The rear shield of a servo motor carries the shaft's rear bearing and a holding brake. Distances are behind the motor's mounting face; angles run anticlockwise from the right-hand horizontal, seen from the output end.

1. Housing: 115 mm bore. Four M5 threads on a 124 mm circle at 45 degrees, in seats at 166 mm, inside pockets of 8 mm radius centred 61 mm out.
2. Brake: 103 mm across, in front of the shield, with its face at 156 mm. Three M5 screws on a 90 mm circle, the first at 30 degrees, reach back to 166.5 mm. It holds 15 N m.
3. Bearing: 47 × 14 mm, at 158 to 172 mm, free to slide; 245 N radial.
4. Bearing cap: seat at 177 mm, three M4 screws on a 62 mm circle, the first at 90 degrees.
5. The brake's lead passes rearward at 68 degrees, 54 mm out.

Yearly need: 3,000.

Brake and bearing must share the shaft's axis, so the pilot, brake face and bearing seat are turned in one chucking. The part is die-cast in A380, and its walls and ribs stay as cast.

The form is a dish. Its 4 mm floor takes the brake, its skirt fits the housing bore with 0.1 mm of play, and four ears 6.5 mm thick reach the screw seats. Brake torque loads each ear screw with only 15 N m / (4 × 62 mm) = 60 N.

The floor is too thin to hold the brake's screws, so three bosses run back to 167 mm and give each M5 thread 10.5 mm of engagement. Six ribs, 3 mm thick, tie the bearing hub to the skirt.

The bearing bore runs straight through at 47 mm, which lets the bearing slide and leaves its end stop to the cap. A 7 mm notch through the rim passes the lead, and widens toward both ends so that the die can open.

The part in CadQuery (millimetres):

```python
"""Rear shield."""

import math
import cadquery as cq

PITCH = {3: 0.5, 4: 0.7, 5: 0.8, 8: 1.25}  # ISO coarse threads
CLEAR = {3: 3.4, 4: 4.5, 5: 5.5}  # clearance holes
STOCK = 0.5
LEAD, SPIGOT_PLAY = 0.5, 0.1  # lead-in chamfers; play of flange and shield in the housing
DRAFT, DRAFT_IN = 1.5, 3  # die castings, outside and inside
FRAME = 142
RIB_T = 3
REAR_BORE = 115
LOBE_AT = 61
SHIELD_Z, SHIELD_T, SHIELD_PCD, SHIELD_HUB, SHIELD_END, BOSS_D = -156, 4, 124, 55, -177, 10
EAR_Z, EAR_T, EAR_R, SKIRT_IN = -166, 6.5, 7.5, 107
LEAD_NOTCH, LEAD_NOTCH_R, LEAD_TURN = 7, 54, 68  # the brake's lead runs back through the shield's rim to the rear wire way
REAR_BEARING = (20, 47, 14)
CAP_PCD = 62
BRAKE_PCD = 90
BRAKE_BOSS = 11


def polar(radius, turn):
    return radius * math.cos(math.radians(turn)), radius * math.sin(math.radians(turn))


def circle_of(pcd, count, start=0):
    return [polar(pcd / 2, start + 360 / count * k) for k in range(count)]


LOBES = circle_of(2 * LOBE_AT, 4, 45)
SHIELD_SCREWS = circle_of(SHIELD_PCD, 4, 45)
BRAKE_SCREWS = circle_of(BRAKE_PCD, 3, 30)
CAP_SCREWS = circle_of(CAP_PCD, 3, 90)
THREAD = {"cap": 9}  # depths


def prism(sketch, start, end, draft=0):
    """A sketch extruded from one level to another, narrowing by the draft."""
    feature = cq.Workplane("XY").placeSketch(sketch).extrude(abs(end - start), taper=draft)
    if end < start:
        feature = feature.mirror("XY")
    return feature.translate((0, 0, start))


def turned(profile):
    """A closed profile of (diameter, z), revolved about z."""
    return (
        cq.Workplane("XZ")
        .polyline([(d / 2, z) for d, z in profile])
        .close()
        .revolve(360, (0, 0), (0, 1))
    )


def discs(spots, d):
    return cq.Sketch().push(spots).circle(d / 2)


def lobed(radius, spots, d, inner_r):
    """A disc with round lobes, filleted where they meet."""
    return (
        cq.Sketch()
        .circle(radius)
        .push(spots)
        .circle(d / 2)
        .clean()
        .reset()
        .vertices()
        .filter(lambda v: abs(v.Y) > 1 and math.hypot(v.X, v.Y) < radius + 0.1)
        .fillet(inner_r)
    )


def plan(back, front, width, corner_r):
    """A rectangle from back to front, centred across, with rounded corners."""
    return (
        cq.Sketch()
        .push([((back + front) / 2, 0)])
        .rect(front - back, width)
        .reset()
        .vertices()
        .fillet(corner_r)
    )


def tapped(body, spots, d, level, depth):
    """Blind threads, with the tap drill two pitches deeper; the sign of depth is their way."""
    core, floor = d - PITCH[d], level + depth + math.copysign(2 * PITCH[d], depth)
    hole = turned([(0, level), (d, level), (d, level + depth), (core, level + depth), (core, floor), (0, floor)])
    for x, y in spots:
        body = body.cut(hole.translate((x, y, 0)))
    return body


SHIELD_FIT = REAR_BORE - SPIGOT_PLAY
SHIELD_PILOT = [(SHIELD_FIT - 2 * LEAD, SHIELD_Z), (SHIELD_FIT, SHIELD_Z - LEAD), (SHIELD_FIT, EAR_Z)]


def lead_notch(end):
    """Half of the notch for the brake's lead, widening from the dish's floor to one end."""
    notch = cq.Sketch().push([(LEAD_NOTCH_R + LEAD_NOTCH / 2, 0)]).slot(LEAD_NOTCH, LEAD_NOTCH)
    return prism(notch, SHIELD_Z - SHIELD_T, end, -DRAFT_IN).rotate((0, 0, 0), (0, 0, 1), LEAD_TURN)


def shield_casting():
    """A dish: the brake bolts to its floor, the skirt centres it, and four ears carry it."""
    face, back, parting, rear = SHIELD_Z + STOCK, SHIELD_Z - SHIELD_T, EAR_Z + STOCK, EAR_Z - EAR_T
    rim = lobed(REAR_BORE / 2 - 0.5, LOBES, 2 * EAR_R, 1)
    hub = lobed(SHIELD_HUB / 2 + 0.5, CAP_SCREWS, BOSS_D, 1.5)
    casting = (
        prism(discs([(0, 0)], REAR_BORE + 2 * STOCK), face, parting, -DRAFT)
        .union(prism(rim, parting, rear, DRAFT))
        .cut(prism(discs([(0, 0)], SKIRT_IN), rear, back, DRAFT_IN))
    )
    casting = casting.edges().filter(lambda e: abs(e.Center().z - back) < 0.01).fillet(1)
    casting = casting.union(prism(hub, back, SHIELD_END - STOCK, DRAFT))
    casting = casting.union(prism(discs(BRAKE_SCREWS, BOSS_D + 1), back, SHIELD_Z - BRAKE_BOSS, DRAFT_IN))
    rib = prism(plan(SHIELD_HUB / 2 - 2, SKIRT_IN / 2 + 2, RIB_T, 1), back, back - 4.5, DRAFT_IN)
    for k in range(6):
        casting = casting.union(rib.rotate((0, 0, 0), (0, 0, 1), 30 + 60 * k))
    casting = (
        casting.cut(prism(discs([(0, 0)], REAR_BEARING[1] - 0.6), SHIELD_END - STOCK, face, 2))
        .cut(prism(discs(BRAKE_SCREWS, 3.8), SHIELD_Z - BRAKE_BOSS, SHIELD_Z - 2, DRAFT_IN))
        .cut(prism(discs(CAP_SCREWS, 3.1), SHIELD_END - STOCK, SHIELD_END + 8, 2))
        .cut(prism(discs(circle_of(CAP_PCD - 2, 3, 90), 5), face, SHIELD_Z - 8, DRAFT_IN))
        .cut(prism(discs(SHIELD_SCREWS, 5), rear, parting, DRAFT_IN))
    )
    for end in (face, rear):
        casting = casting.cut(lead_notch(end))
    return casting


bearing_seat = turned([
    (0, SHIELD_END),
    (REAR_BEARING[1] + 2 * LEAD, SHIELD_END),
    (REAR_BEARING[1], SHIELD_END + LEAD),
    (REAR_BEARING[1], SHIELD_Z),
    (0, SHIELD_Z),
])

shield = (
    shield_casting()
    .intersect(turned([(0, SHIELD_Z), *SHIELD_PILOT, (FRAME, EAR_Z), (FRAME, SHIELD_END), (0, SHIELD_END)]))
    .cut(bearing_seat)
    .cut(prism(discs(SHIELD_SCREWS, CLEAR[5]), SHIELD_Z, SHIELD_END))
    .cut(prism(discs(BRAKE_SCREWS, 5), SHIELD_Z, SHIELD_END))
)
shield = tapped(shield, CAP_SCREWS, 4, SHIELD_END, THREAD["cap"])

result = shield
```
